In a switchgear section, a wall divides four stacked breaker cells from the live bus behind. The upper three cells need their power bars brought through it; the lowest stays closed.

Datum: middle of the section, top of the floor plate.

- Side frames 552.8 mm apart; 2327 mm between floor and roof.
- Cell centres at heights 862.3, 1395.7 and 1929.1 mm.
- Per cell, six bars at x = 0 and ±127, 80 mm above and below centre. They are 10 mm thick, up to 80 mm high, and carry 800 A. Keep 15 mm of air to them.
- An insulating plate, 384 x 350 mm, covers each passage from the front, held by M6 screws at ±160/±160. Withdrawing a breaker pulls it forward with about 400 N.
- An earth bar, 40 x 8 mm, passes at x = −170, 196 mm below centre; a sensor lead at x = 205, 234 mm below.
- Bus supports begin 35 mm behind the wall's front face.
- 200 a year.

The wall is tall, flat and full of openings, so it is laser cut from 3 mm S235 and folded into a channel. The two 30 mm flanges stiffen it, give a face to weld to the side frames, and end 5 mm before the bus supports.

Each cell gets one opening, 364 x 280 mm, for all six bars. Separate holes would put a closed steel ring round each phase, and 800 A would heat it. The bars keep at least 20 mm of air above and below and 50 mm at the sides. The insulating plate still laps the steel by 10 mm at the sides and 35 mm at top and bottom.

The plate's four M6 threads are tapped straight into the sheet, 20 mm beyond the opening's edge. Three turns of thread are enough for 100 N each.

The earth bar has a 44 x 12 mm slot, 2 mm clear all round, and the lead a 12 mm hole. The lowest cell has no opening.

The part in CadQuery (millimetres):

```python
"""Three-cell wall."""

import cadquery as cq

SECTION_W = 558.8
FRAME_H = 2330
MID_Z = FRAME_H / 2
FRAME_T = 3
INNER_W = SECTION_W - 2 * FRAME_T
POST_W = 30  # depth of the wall's flanges
TAP_6 = 6
CELL_PITCH = 533.4
DOOR_H = 486
STRIP_H = 40
GAP = (CELL_PITCH - DOOR_H - STRIP_H) / 2
STRIP_Z = [MID_Z + k * CELL_PITCH for k in range(-2, 3)]  # middles of the strips over and under the doors, from the floor plate's underside
CELL_Z = dict(zip("DCBA", (z + STRIP_H / 2 + GAP for z in STRIP_Z)))  # lower edges of the doors
SHELF_Z = 10
LOAD_Z, LINE_Z = 130, 290
STAB_MID = (LOAD_Z + LINE_Z) / 2
STAB_PLATE_W = 384
STAB_SCREWS = [(x, STAB_MID + z) for x in (-160, 160) for z in (-160, 160)]
HOOD_H = 290
SHOE_X = -170
SHOE_H = 8
SHOE_W = 40
LEAD_HOLE_D, LEAD_HOLE_X = 12, 205


def channel(width, depth, t, height):
    """An upright U section, its back on the XZ plane; the inside radius is t."""
    inside = (
        cq.Workplane("XY", origin=(0, t, 0))
        .box(width - 2 * t, depth, height, centered=(True, False, False))
        .edges("|Z and <Y")
        .fillet(t)
    )
    return (
        cq.Workplane("XY")
        .box(width, depth, height, centered=(True, False, False))
        .edges("|Z and <Y")
        .fillet(2 * t)
        .cut(inside)
    )


def discs(d, points):
    return cq.Workplane("XZ").pushPoints(points).circle(d / 2).extrude(-FRAME_T)


def panes(w, h, points, radius):
    return cq.Workplane("XZ").pushPoints(points).rect(w, h).extrude(-FRAME_T).edges("|Y").fillet(radius)


def rear_wall(rows):
    """The wall behind a stack, opened for the stabs of these cells."""
    wall = channel(INNER_W, POST_W, FRAME_T, FRAME_H - FRAME_T)
    for z in (CELL_Z[row] - FRAME_T for row in rows):
        wall = (
            wall.cut(panes(STAB_PLATE_W - 20, HOOD_H - 10, [(0, z + STAB_MID)], 10))
            .cut(discs(TAP_6, [(x, z + v) for x, v in STAB_SCREWS]))
            .cut(discs(LEAD_HOLE_D, [(LEAD_HOLE_X, z - STRIP_H / 2 - GAP)]))
            .cut(panes(SHOE_W + 4, SHOE_H + 4, [(SHOE_X, z + SHELF_Z + SHOE_H / 2)], 2))
        )
    return wall


result = rear_wall("ABC")
```
